- Keeps a wheel on its axle and covers the wire's sharp end, on a toy aeroplane.
- Datum: the cap's inboard face; distances run outboard.
- Axle: 0.8 mm stainless wire that ends at 1.7. The cap must stay on it for good. The assembly bench stocks thick cyanoacrylate.
- Wheel: a polypropylene hub, 15 across with a 1.0 mm bore, whose face is at -0.2. It turns and may rub on the cap, but must never stick to it.
- Load: about 1 N outward in a sideways landing.
- Fitted by hand, without a jig for depth.
- Children handle it, so no sharp edges outside.
- 100,000 a year.

Glue decides the material. Cyanoacrylate bonds ABS well and polypropylene poorly, so an ABS cap stays on the wire, and a stray drop is unlikely to lock the wheel.

The hole is 0.85 mm across, for a thin film of glue round the 0.8 mm wire. It is blind and 1.7 mm deep, so the worker pushes until the wire bottoms and the gap to the wheel is right. Its mouth flares to 1.1 mm to find the wire. About 1.4 mm of bonded length gives 3.5 mm², so 1 N is only 0.3 MPa.

The cap is 7.4 mm across, far wider than the hub's bore, and 2.4 mm thick, which leaves 0.7 mm over the wire's end. Its outer edge is rounded 0.9 mm for small fingers. Behind, it is cored out round a 2.8 mm boss, so that walls stay near 0.9 mm and the face doesn't sink.

CAD program (build123d, mm):

```python
"""Wheel cap."""

from build123d import *

WIRE_D = 0.8
WHEEL_WALL = 0.8
BOSS_D = 2.8
CAP_D, CAP_T, CAP_HOLE, CAP_BORE = 7.4, 2.4, 1.7, 0.85
UP = (Align.CENTER, Align.CENTER, Align.MIN)

with BuildPart() as cap:
    Cylinder(CAP_D / 2, CAP_T, align=UP)
    fillet(cap.edges().group_by(Axis.Z)[-1], 0.9)
    with BuildSketch():  # cored out round its boss
        Circle(CAP_D / 2 - WHEEL_WALL - 0.1)
        Circle(BOSS_D / 2, mode=Mode.SUBTRACT)
    extrude(amount=CAP_T - WHEEL_WALL - 0.1, mode=Mode.SUBTRACT)
    Cylinder(CAP_BORE / 2, CAP_HOLE, align=UP, mode=Mode.SUBTRACT)
    Cone(WIRE_D / 2 + 0.15, WIRE_D / 2 - 0.1, 0.3, align=UP, mode=Mode.SUBTRACT)

result = cap.part
```
